An underwater tool skid hangs beneath a vehicle by posts on its welded frame, and this member forms one long side. Its outer face runs 1280 mm between two corners. At each corner it meets a member 80 mm wide and 40 mm high that turns inward by 45°. Measured from the rear corner, 55 mm wide posts stand on its top at 335 and 940 mm, and 80 mm wide cross members butt against its inner face at the same stations. With the arms loaded at full reach, its front end carries about 420 N m of vertical bending. The skid works in sea water down to 300 m and has to drain on deck. Twelve are needed a year.

The neighbours are 80 × 40 mm, so the same section in aluminium 6061-T6 box gives flush welds all round. With a 3 mm wall its section modulus for vertical bending is 9215 mm³, and 420 N m makes 46 MPa, which leaves room for the softening beside the welds.

Sawn stock needs only two cuts. Each end is mitred at 22.5°, half the corner's turn, so both members show the same cut face. The inner face comes out 33 mm shorter at each end.

A welded box would be a sealed hollow. At 300 m, 30 bar on its 74 mm wide wall would bend 3 mm of metal far past yield. Two 8 mm holes therefore go through bottom and top, 70 mm from each end. The lower ones flood and drain it, and the upper ones let the air out. Both lie clear of mitres, posts and cross members.

The part in FreeCAD (millimetres):

```python
"""Side rail. The origin is at the middle of its length and section: x runs along it, the outer face is at y = -40 and the top at z = 20."""

import FreeCAD as App
import Part
from FreeCAD import Vector
from math import radians, tan

Z = Vector(0, 0, 1)
SIDES = (1, -1)
FRAME_L = 1610
CORNER = 165
RAIL_W, RAIL_H = 80, 40
RAIL_WALL = 3
MITRE = 22.5
SIDE_L = FRAME_L - 2 * CORNER
FLOOD_D, FLOOD_END = 8, 70  # the rails flood and drain through their undersides and vent through their tops


def flood_holes(length, from_end=FLOOD_END):
    return [Part.makeCylinder(FLOOD_D / 2, RAIL_H, Vector(s * (length / 2 - from_end), 0, -RAIL_H / 2), Z) for s in SIDES]


length = SIDE_L
back = RAIL_W * tan(radians(MITRE))

outline = Part.makePolygon([
    Vector(-length / 2, -RAIL_W / 2, -RAIL_H / 2),
    Vector(length / 2, -RAIL_W / 2, -RAIL_H / 2),
    Vector(length / 2 - back, RAIL_W / 2, -RAIL_H / 2),
    Vector(back - length / 2, RAIL_W / 2, -RAIL_H / 2),
    Vector(-length / 2, -RAIL_W / 2, -RAIL_H / 2),
])
part = Part.Face(outline).extrude(Z * RAIL_H)

bore_w, bore_h = RAIL_W - 2 * RAIL_WALL, RAIL_H - 2 * RAIL_WALL
part = part.cut(Part.makeBox(length, bore_w, bore_h, Vector(-length / 2, -bore_w / 2, -bore_h / 2)))
part = part.cut(flood_holes(length))

result = part
Part.show(result)
```
